Halfway up a robot's arm the cable conduit runs on the outside, where passing parts can hit it. It needs a shield over 200 mm or more of its length. Datum: the middle of four screw pads on the arm, x across, y along the conduit, z away from the arm.

- Pads: M6 threads at (±48, ±90) mm, faces at z = 0, for button-head screws with 10.5 mm heads.
- Conduit: 38.5 mm across, along y, centred on x = 0 and 31 to 34 mm above the pads. It shifts as the arm moves, so leave at least 5 mm round it.
- Both ends must take a clip-on edge strip, since the conduit may rub there.
- A knock equal to 300 N on top must not dent it.
- Press shop air.
- 150 a year.

A hat section shields three sides and brings its own flanges to the pads, so it needs only four bends. Inside it is 66 mm wide and 62 mm high. That leaves almost 14 mm on each side of the conduit and more than 8 mm above it.

I cut it from 2 mm DC01, which folds on a 2 mm inner radius without cracking, and suits common edge strips. With 300 N in the middle of the top, taken as a simple beam over 100 mm of length, the sheet sees 5 N m / 67 mm³ = 74 MPa, well inside its yield.

The length is 230 mm, so the flanges run 25 mm past the screws. They reach out to x = 60. The holes are 7.5 mm, wide enough to take up the folding error, and the screw heads sit nearly 8 mm from the upright sides.

CAD program (CadQuery, mm):

```python
"""Cable guard."""

import cadquery as cq

GUARD, GUARD_T = (70, 230, 64), 2
GUARD_SCREWS = [(x, z) for x in (-48, 48) for z in (-90, 90)]

GUARD_BRIM, GUARD_R = 60, 2


def make_cable_guard():
    half, length, height, t = GUARD[0] / 2, GUARD[1], GUARD[2], GUARD_T
    side = [(half - t, height - t), (half - t, 0), (GUARD_BRIM, 0), (GUARD_BRIM, t), (half, t), (half, height)]
    guard = (
        cq.Workplane("XZ")
        .polyline(side + [(-x, z) for x, z in side[::-1]])
        .close()
        .extrude(length / 2, both=True)
    )
    for corners, r in (((side[0], side[4]), GUARD_R), ((side[1], side[5]), GUARD_R + t)):
        guard = (
            guard.edges("|Y")
            .filter(lambda e: (round(abs(e.Center().x), 3), round(e.Center().z, 3)) in corners)
            .fillet(r)
        )
    screws = cq.Workplane("XY").pushPoints(GUARD_SCREWS).circle(7.5 / 2).extrude(t)
    return guard.cut(screws)


result = make_cable_guard()
```
